- Four of these hold a grill's hot steel reflector above its plastic housing: 400,000 a year.
- Reflector: 0.61 mm sheet at about 180 °C, hole 8.4 mm. The housing's seat must stay below 130 °C.
- Distance from the housing's seat to the sheet's underside: 19 mm.
- On the seat stands a spigot, 7.5 mm across at its root, 7 mm at its tip and 2.4 mm high.
- Above the sheet, the top frame has a round recess, 8 mm across and 2.1 mm deep, to be located on the same axis.
- A 3.5 mm screw comes up along the axis, from the housing into the frame, and clamps the whole stack with about 300 N.
- Food, lid and pan add about 15 N downward.

The post must insulate, yet stay stiff under a permanent clamp at its hot end. Bakelite does both, and compression moulding, parted at the foot, makes it in one piece.

It is 12 mm across at the top and widens by 1 degree of draft to 12.7 mm at the foot. Round the 8.4 mm hole, 58 mm² bears on the sheet: 300 N / 58 mm² = 5 MPa. At the foot it is about 4 MPa, which the warm housing has to bear too.

A tapered spigot, 2.4 mm high and 7 mm at its tip, passes through the sheet into the frame's recess, so one post locates both. It stops 0.3 mm short of the recess's end, and the clamp therefore always closes on the sheet.

The bore narrows from 7.8 mm at the foot to 4.4 mm at the top. Its mouth fits over the housing's spigot, and its taper leads the long screw to the frame.

CAD program (FreeCAD, mm):

```python
"""Insulating post."""

from math import radians, tan
import FreeCAD as App
import Part
from FreeCAD import Vector

POST_D = 12
SPIGOT_D = 7
SPIGOT_H = 2.4
POST_H = 19  # phenolic posts keep the hot reflector off the shell


def slope(angle):
    return tan(radians(angle))


def peg(d, z0, z1, draft):
    """A boss or core pin, d across at its tip z1."""
    root = d / 2 + (z1 - z0) * slope(draft)
    return Part.makeCone(root, d / 2, z1 - z0, Vector(0, 0, z0))


def post_bore():
    """Its mouth sits on the shell's spigot, and its taper leads the screw."""
    return peg(4.4, 0, POST_H + SPIGOT_H, 4.5)


post = (
    peg(POST_D, 0, POST_H, 1)
    .fuse(peg(SPIGOT_D, POST_H, POST_H + SPIGOT_H, 6))
    .cut(post_bore())
    .removeSplitter()
)

result = post
Part.show(result)
```
